- Fills the space between a row of cooling fins and the side wall of their air duct, so that air goes through the fins.
- The wall is flat and stands 4.9 mm from the fins.
- On the wall, a ledge below and a bead above leave a band 14.7 mm high.
- The fins come in three blocks of 54 mm with 10 mm gaps, 182 mm in all along the flow.
- The wall is lowered past the fins during assembly, with the seal already on it.
- Up to 600 Pa along the duct; air up to about 50 °C.
- 200,000 a year, two in each card.

One long strip on the wall bridges all three fin blocks and both gaps, which saves handling separate pieces. It is die-cut from self-adhesive, flame-retardant PU foam; plain PU foam burns readily, and the air in the duct would fan it.

The foam is 7 mm thick and is squeezed to 4.9 mm, or by 30%, enough to follow small errors in the wall and the fins. The 14.5 mm height fits the 14.7 mm band with 0.1 mm to spare on each side, so the ledge and bead also guide it when it is stuck on.

At 170 mm it ends 6 mm short of the fins at each end, so neither end hangs free in the airstream. Above and below the band, narrow slits beside the fins stay open; that leak is accepted. The foam must slide down the fins as the wall is lowered, so the first cards should be checked for rolled edges.

CAD program (CadQuery, mm):

```python
"""Side seal."""

import cadquery as cq

SIDE_SEAL = (170, 14.5, 7)

result = (
    cq.Workplane("XY")
    .box(*SIDE_SEAL, centered=(True, True, False))
    .edges("|Z")
    .fillet(0.5)
)
```
